Each of a drone's six arms begins as a 40 mm aluminium stub tube, held between two frame plates that are 50 mm apart. Design the piece that grips it; two of them, one above and one below, make a joint.

- The tube's axis lies midway between the plates.
- Four M5 bolts run through both plates, at ±14 mm along the tube and ±24.5 mm across it from the joint's centre.
- A 5 mm stainless pin, held in the lower piece at the centre, enters a hole in the underside of the tube and sets its angle.
- Worst load: 205 N·m, bending the arm upward.
- A frame post stands 32 mm to one side of the tube's axis.
- Wet, outdoor use.
- 3,600 pieces a year.

At 3,600 a year one profile should serve above and below, so I extrude the half section in 6061-T6 with 0.5 mm to spare all round the bore, saw it to 44 mm, drill it and machine the bore to size. It is 58 mm wide, which clears the post by 3 mm.

The bore is 39.92 mm, a nip of 0.08 mm on the tube, and the halves stop 1 mm apart, so that the bolts squeeze the tube before the faces meet. Extrusion alone would hold the bore only to about 0.2 mm either way, which could swallow the nip; that is why it is machined, with its axis 25 mm from the flat back. Over the tube 5 mm of metal remains, and the flat back bears on the frame plate.

The bolt rows are 28 mm apart along the tube, so 205 N·m puts 205/0.028/2 = 3.7 kN on each bolt of a row, which a stainless M5 bears. The centre hole is 4.98 mm, a press fit for the pin. The upper piece has it too and leaves it empty; that keeps one part number.

The model, in build123d:

```python
"""Tube clamp."""

from build123d import *

TUBE_D = 40
CLEAR = {3: 3.4, 4: 4.5, 5: 5.5, 6: 6.6}
DOWEL_SEAT = 4.98
DECK_GAP = 50
CLAMP_W = 58
CLAMP_L = 44
CLAMP_GAP = 1
CLAMP_NIP = 0.08
CLAMP_BOLTS = [(x, y) for x in (-14, 14) for y in (-24.5, 24.5)]


def outline(points, radii=0):
    """A polygon with a radius at each corner."""
    radii = radii if isinstance(radii, list) else [radii] * len(points)
    if sum(a[0] * b[1] - a[1] * b[0] for a, b in zip(points, points[1:] + points[:1])) < 0:
        points, radii = points[::-1], radii[::-1]
    with BuildSketch() as sketch:
        Polygon(*points, align=None)
        for corner, radius in zip(points, radii):
            if radius:
                fillet(sketch.vertices().sort_by_distance((*corner, 0))[0], radius)
    return sketch.sketch


def across(x):
    return Plane.YZ.offset(x)


def clamp_section():
    with BuildSketch() as section:
        add(outline([(-CLAMP_W / 2, CLAMP_GAP / 2), (CLAMP_W / 2, CLAMP_GAP / 2), (CLAMP_W / 2, DECK_GAP / 2), (-CLAMP_W / 2, DECK_GAP / 2)], 0.5))
        Circle((TUBE_D - CLAMP_NIP) / 2, mode=Mode.SUBTRACT)
    return section.sketch


with BuildPart() as clamp:
    extrude(across(-CLAMP_L / 2) * clamp_section(), CLAMP_L)
    with Locations(*CLAMP_BOLTS):
        Cylinder(CLEAR[5] / 2, DECK_GAP, mode=Mode.SUBTRACT)
    Cylinder(DOWEL_SEAT / 2, DECK_GAP, mode=Mode.SUBTRACT)

result = clamp.part
```
